One axial impeller per pool cleaner, 20,000 a year, draws water through the filters and drives it up and out: at least 15 m³/h against 0.05 bar, at 2800 rpm and no more than 0.25 N m. Heights count from the top of the shaft seal's housing: the duct starts at 3 mm with a bore of 66.3 mm, and a guard hangs down to 44 mm. The shaft is 7 mm in diameter with a flat 2.8 mm from its axis, which begins at 6.8 mm; it ends at 21 mm with an M4 thread in its end. It turns anticlockwise seen from above, in chlorinated water with fine grit.

Flow and speed set the blade's lead. The lead is 52 mm at mid-blade; as the blades are drawn through flat sections, they steepen toward both edges, and it comes to 58 mm from edge to edge. With that and 64 mm diameter, the blades would move 30 m³/h at 2800 rpm without slip, so 15 m³/h leaves ample room for slip and back pressure. I expect about 17 at 0.22 N m, to be tested.

The diameter leaves 1.2 mm to the duct all round, which small grit can pass.

Four left-handed blades, 2 mm thick and 10.5 mm high, stand on a 14 mm hub. Glass-filled nylon keeps them stiff. The parting line climbs through each blade, so the mould opens straight despite the twist.

The hub slips over the shaft, and its flat takes the torque. The shaft's end stops against the top 3 mm of the hub, where one M4 screw clamps it. With this direction of turning, the water's drag tends to tighten that screw.

CAD program (FreeCAD, mm):

```python
"""Impeller. Turns anticlockwise, seen from above, which throws the water upward and keeps its screw tight.
Drawn upright from its underside at z = 0, which lies 7 mm above the top of the shaft seal's housing.
IMPELLER_Z and PUMP_SHAFT_END are heights in the whole robot, where the top of that housing is at 210."""

import math
import FreeCAD as App
import Part
from FreeCAD import Vector

DRAFT = 0.7  # degrees
SHUT_OFF = 4  # degrees, on edges where the halves of a mould shut on each other
LEAN = math.tan(math.radians(SHUT_OFF))
PUMP_TIP_D = 7
PUMP_SHAFT_END = 231
IMPELLER_D, IMPELLER_Z, IMPELLER_H, IMPELLER_HUB, IMPELLER_BLADES, FLAT = 64, 217, 17, 14, 4, 2.8
BLADE_H, BLADE_LEAD = 10.5, 52  # left-handed, the lead at mid-blade; about 17 m3/h against 0.06 bar at 2800 rpm and 0.22 N m
IMPELLER_SWEEP = [(r, math.tau * r * BLADE_H / BLADE_LEAD) for r in (5, IMPELLER_D / 2 + 0.5)]  # radius, and the width of a blade there
ORIGIN, Z_AXIS = Vector(0, 0, 0), Vector(0, 0, 1)


def lofted(sections):
    """A ruled solid through closed polygons."""
    return Part.makeLoft([Part.makePolygon(points + points[:1]) for points in sections], True, True)


def drafted(d, height, draft=DRAFT):
    """A round boss or pocket from z = 0, narrowing by the draft as it goes; its seam is on -x."""
    cone = Part.makeCone(d / 2, d / 2 - height * math.tan(math.radians(draft)), height)
    return cone.rotated(ORIGIN, Z_AXIS, 180)


def around(shape):
    """One copy of the shape for each blade."""
    return [shape.rotated(ORIGIN, Z_AXIS, 360 * k / IMPELLER_BLADES) for k in range(IMPELLER_BLADES)]


def under_blade(r, sweep):
    """The room under a blade at one radius; it leans behind the blade and starts 1 mm below the underside."""
    edge, top, low = sweep / 2 + 0.3, BLADE_H - 0.5, -1
    return [
        Vector(r, sweep * (0.5 - low / BLADE_H), low),
        Vector(r, -edge - (top - low) * LEAN, low),
        Vector(r, -edge, top),
        Vector(r, sweep * (0.5 - top / BLADE_H), top),
    ]


def blade(r, sweep):
    """The section of a blade at one radius: its chord climbs over this width.
    It runs on a little below the underside, to be trimmed flat there."""
    half, across, up = sweep / 2, math.hypot(sweep, BLADE_H) / BLADE_H, math.hypot(sweep, BLADE_H) / sweep
    extra = 0.05  # of the length of the lower side
    low = -extra * (BLADE_H - up)
    return [
        Vector(r, half, low),
        Vector(r, half - across + extra * (sweep - across), low),
        Vector(r, -half, BLADE_H - up),
        Vector(r, -half, BLADE_H),
        Vector(r, across - half, BLADE_H),
        Vector(r, half, up),
    ]


bore = PUMP_SHAFT_END - IMPELLER_Z

# blades, trimmed to the diameter and the underside
envelope = Part.makeCylinder(IMPELLER_D / 2, IMPELLER_H).rotated(ORIGIN, Z_AXIS, 180)
one = lofted([blade(r, sweep) for r, sweep in IMPELLER_SWEEP]).common(envelope)

# the hub widens upward under the blades, and narrows upward elsewhere
room = lofted([under_blade(r, sweep) for r, sweep in IMPELLER_SWEEP])
room = room.common(drafted(IMPELLER_HUB + 0.1, IMPELLER_H, -DRAFT))
hub = drafted(IMPELLER_HUB, IMPELLER_H)
impeller = hub.multiFuse(around(one) + around(room)).removeSplitter()

# bore for the flatted tip of the shaft
flat_sections = []
for z in (0, bore):
    inset = z * math.tan(math.radians(0.5))
    x0, x1, y1 = -6 + inset, FLAT + 0.2 - inset, 6 - inset
    flat_sections.append([Vector(x0, -y1, z), Vector(x1, -y1, z), Vector(x1, y1, z), Vector(x0, y1, z)])
tip = drafted(PUMP_TIP_D + 0.35, bore, 0.5).rotated(ORIGIN, Z_AXIS, 180).common(lofted(flat_sections))
impeller = impeller.cut(tip)

# screw hole
impeller = impeller.cut(Part.makeCylinder(4.4 / 2, IMPELLER_H - bore, Vector(0, 0, bore)))

result = impeller.removeSplitter()
Part.show(result)
```
